The cabinet base of a gantry loader needs horizontal members at front and back, top and bottom, each closing a 622.2 mm gap between 88.9 mm square legs. Measured from the member's middle, a top one takes two M6 bed screws at ±184 mm on its upper centre line, and a rear one takes two M6 backplate screws at ±220 mm and an M4 earth screw 275 mm to the cabinet's right, all at mid-height on the inner face. The bed puts up to 1 kN on one member, and portal pads, carried mainly by the legs, rest on the last 109 mm at each end of the top rear one. The cabinet stands in coolant mist; 240 members are needed a year.

All four positions can share one piece if every rail carries every hole. That means one saw length, one drilling jig and no wrong rail in the welding fixture.

I use S235 square tube, 88.9 mm to match the legs, sawn to 622.2 mm and painted after welding. The bed's load is small: 1 kN at mid-span gives 156 N m on a section modulus of 51,700 mm³, about 3 MPa.

The threads set the wall. At 6.35 mm an M6 tapped straight through has six full pitches, so no nuts or inserts are needed inside a closed tube. A 3.2 mm wall would give only three.

The tapped holes also let air out while the ends are welded shut, so the rail needs no separate vent.

The part in CadQuery (millimetres):

```python
"""Cross rail. Tapped on top for the bed, and inside for the backplate and the earth lug.

The origin is the rail's middle. It is drawn as it lies at the front, with its inner face toward +y;
a rear one is turned half round about z, which brings the earth hole from x = -275 to the cabinet's right.
"""

import cadquery as cq


def grid(across, along, x=0, y=0):
    """The four corners of a rectangle about x, y, anticlockwise from the lower left."""
    return [(x + i * across / 2, y + j * along / 2) for i, j in ((-1, -1), (1, -1), (1, 1), (-1, 1))]


BASE, BASE_H = 800, 800
TUBE, TUBE_R = 88.9, 8
TAPPED_WALL = 6.35
SPAN = BASE - 2 * TUBE
LOW_RAIL_Z, TOP_RAIL_Z = 32 + TUBE / 2, BASE_H - TUBE / 2
STRAP_BOLT_X = 184
BED_BOLTS = [(-STRAP_BOLT_X, 0), (STRAP_BOLT_X, 0)]
BACKPLATE_HOLES = grid(440, TOP_RAIL_Z - LOW_RAIL_Z)
FRAME_EARTH_X = 275
UP = cq.Plane(origin=(0, 0, TUBE / 2), xDir=(1, 0, 0), normal=(0, 0, 1))
REAR = cq.Plane(origin=(0, TUBE / 2, 0), xDir=(-1, 0, 0), normal=(0, 1, 0))


def drill(body, plane, points, d, depth):
    """Holes that go in against the plane's z; at a thread's major diameter they are tapped through."""
    return body.cut(cq.Workplane(plane).pushPoints(points).circle(d / 2).extrude(-depth))


def tube(length, side, wall, radius):
    inner = side - 2 * wall
    bore = cq.Workplane().box(length, inner, inner).edges("|X").fillet(radius - wall)
    return cq.Workplane().box(length, side, side).edges("|X").fillet(radius).cut(bore)


rail = tube(SPAN, TUBE, TAPPED_WALL, TUBE_R)
rail = drill(rail, UP, BED_BOLTS, 6, TAPPED_WALL)
rail = drill(rail, REAR, [(x, 0) for x, _ in BACKPLATE_HOLES[:2]], 6, TAPPED_WALL)
rail = drill(rail, REAR, [(FRAME_EARTH_X, 0)], 4, TAPPED_WALL)

result = rail
```
